Please design the upper deck of a small two-wheeled robot, one a year. It carries a servo at the front and a card of electronics behind.

Positions are x from the centre line and y back from the lower deck's front edge, in mm.
- Four pillars with M3 screws: (±40, 10) and (±40, 150).
- Servo: case 40 x 20 with 2 mm corner radii, centred on (-10, 9), hanging down through the deck. It is fitted from the front. Its lugs rest on 5.5 mm spacers, with M3 screws at x -34 and 14, y 4 and 14.
- Card: M3 screws at (±40, 56) and (±16, 151).

The tyres' inner faces are at x ±65.5. A hand may press on the card with 50 N; take all of it at the front card screws. Indoor use.

A standard 100 x 160 circuit-board blank already spans the pillars with 10 mm to spare on every side, so I keep its outline and only drill and rout it. It is copper-clad phenolic laminate, 1.6 mm thick.

With 50 N at y 56 on a 140 mm span, the bending moment is 50 × 46 × 94 / 140 = 1,540 N·mm. Across 93.6 mm of width between the holes that gives 39 MPa, against about 100 for the laminate.

The servo's case reaches 1 mm past the front edge and goes in from the front, so its opening is a notch and not a window. It is 40.8 wide and 19.4 deep, 0.4 mm clear of the case at the sides and back. The 2.4 mm corner radius follows the case's 2 mm at the same gap, and a router leaves a round corner anyway.

All twelve screw holes are 3.2 mm. Between the notch and the lug holes 2 mm of laminate remains, partly under the spacers that clamp there.

The model, in FreeCAD:

```python
"""Upper deck."""

import FreeCAD as App
import Part
from FreeCAD import Vector

LAMINATE = 1.6
DECK_W, DECK_L = 100, 160
M3_HOLE = 3.2
PILLAR_INSET = 10
NOTCH_PLAY, NOTCH_R = 0.4, 2.4  # round corners of the servo notch
CARD_FRONT_BOLT = (40, 56)
CARD_REAR_BOLT = (16, 151)
HEAD_Y = 9
SERVO_L = 40
SERVO_W = 20
SERVO_OFFSET = -10
LUG_HOLES = (48, 10)
SIDES = (1, -1)
PILLARS = [(s * (DECK_W / 2 - PILLAR_INSET), y) for y in (PILLAR_INSET, DECK_L - PILLAR_INSET) for s in SIDES]
LUG_BOLTS = [(SERVO_OFFSET + s * LUG_HOLES[0] / 2, HEAD_Y + t * LUG_HOLES[1] / 2) for s in SIDES for t in SIDES]
CARD_BOLTS = [(s * x, y) for x, y in (CARD_FRONT_BOLT, CARD_REAR_BOLT) for s in SIDES]
UPPER_M3 = [*PILLARS, *LUG_BOLTS, *CARD_BOLTS]
NOTCH_W, NOTCH_DEPTH = SERVO_L + 2 * NOTCH_PLAY, HEAD_Y + SERVO_W / 2 + NOTCH_PLAY

deck = Part.makeBox(DECK_W, DECK_L, LAMINATE, Vector(-DECK_W / 2, 0, 0))

notch = Part.makeBox(NOTCH_W, 2 * NOTCH_DEPTH, LAMINATE, Vector(SERVO_OFFSET - NOTCH_W / 2, -NOTCH_DEPTH, 0))
notch = notch.makeFillet(NOTCH_R, [e for e in notch.Edges if e.BoundBox.ZLength > LAMINATE / 2])

holes = [Part.makeCylinder(M3_HOLE / 2, LAMINATE + 2, Vector(x, y, -1)) for x, y in UPPER_M3]

result = deck.cut(notch).cut(holes)
Part.show(result)
```
